When a robot overruns its base axis, a lever swings 16° and then has to land softly on a steel post. One cushion is needed on each side of the lever, so 600 a year. Distances count from the lever's pivot. The lever is 30 mm thick and 50 high, with an M6 thread at 72 mm, 26 above its underside. At 16° the post's flank lies parallel to the lever's side, 28 mm off it, and reaches out to 75 mm. Steel anvils on the lever, from 28 to 48 mm, meet the post at 20° and take over the load. In a full-speed overrun the lever then bends about 22° further, just outside the anvils, and is renewed. Beyond 105 mm the space belongs to the pin that pushes the lever. Oil mist and coolant reach the parts.

The block fills the 28 mm gap exactly, so it lands flat on the flank. Between 16° and 20° the lever closes about 5 mm more at the block, a squeeze of under a fifth, which hard polyurethane survives again and again. The anvils stop it there, except in a full-speed overrun. Then the bending lever crushes the block's outer end to less than half its 28 mm, so the block is renewed with the lever.

It is 30 long and 28 high, from 57 to 87 mm on the lever: 9 mm clear of the anvil and well short of the pin. The flank covers the inner 18 mm of that length.

One M6 screw holds it through a short steel sleeve, so tightening doesn't crush the plastic. A 12 mm counterbore, 22 deep, sinks the head far below anything the squeeze can reach. Six hundred plain blocks a year don't repay a mould, so they are milled from plate.

The part in build123d (millimetres):

```python
"""Stop buffer.

The origin is the middle of the face on the lever, 72 mm from the pivot; x runs along the lever, y along its height and z toward the post.
"""

from functools import cache
from typing import NamedTuple
from build123d import *

HERE = Pos(0, 0, 0)
PITCH = {3: 0.5, 4: 0.7, 5: 0.8, 6: 1, 8: 1.25, 10: 1.5, 12: 1.75, 14: 1.5, 16: 2, 20: 2.5}  # of threads, by size; M14 is a fine one


def up(z):
    return Pos(0, 0, z)


def corners(x, y):
    return (x, y), (-x, y), (-x, -y), (x, -y)


class Holes(NamedTuple):
    """Like holes in one face, whose z points out of the part. With a thread length, d is the thread's size."""
    face: Location
    points: tuple
    d: float
    depth: float
    thread: float = 0
    seat: tuple = (0, 0)  # counterbore: diameter, depth
    reamed: bool = False

    def places(self, frame=HERE, lift=0):
        return [frame * self.face * Pos(x, y, lift - self.seat[1]) for x, y in self.points]


CENTRE = ((0, 0),)


class Buffer(NamedTuple):
    """A block of polyurethane, 95 Shore A, on a sunk screw."""
    length: float
    width: float
    thick: float

    @property
    def holes(self):
        return Holes(up(self.thick), CENTRE, BUFFER_SLEEVE[1] - 0.2, self.thick, seat=(12, self.thick - BUFFER_SLEEVE[2]))


J1_BUFFER = Buffer(30, 28, 28)
BUFFER_SLEEVE = 6.2, 8, 6  # the screws clamp through these


def outline(points, plane=Plane.XY):
    """A closed sketch through corners (x, y) or (x, y, radius)."""
    area = sum(a[0] * b[1] - a[1] * b[0] for a, b in zip(points, [*points[1:], points[0]]))
    with BuildSketch(plane) as s:
        Polygon(*[p[:2] for p in (points if area > 0 else points[::-1])], align=None)
        for x, y, r in (p for p in points if len(p) == 3):
            fillet(s.vertices().sort_by_distance((x, y, 0))[0], r)
    return s.sketch


def oblong(x, y, r=0):
    return outline([(*p, r) if r else p for p in corners(x / 2, y / 2)])


def pad(sketch, z0, z1, at=HERE, taper=0, mode=Mode.ADD):
    extrude(at * up(z0) * sketch, z1 - z0, taper=taper, mode=mode)


def drill(*patterns):
    down = (Align.CENTER, Align.CENTER, Align.MAX)
    for h in patterns:
        with Locations(*[h.face * Pos(x, y) for x, y in h.points]):
            for d, depth in (h.seat, (h.d, h.thread), (round(h.d - PITCH[h.d], 1) if h.thread else h.d, h.depth)):
                if depth:
                    Cylinder(d / 2, depth, align=down, mode=Mode.SUBTRACT)


@cache
def buffer_block(b):
    with BuildPart() as p:
        pad(oblong(b.length, b.width), 0, b.thick)
        drill(b.holes)
    return p.part


result = buffer_block(J1_BUFFER)
```
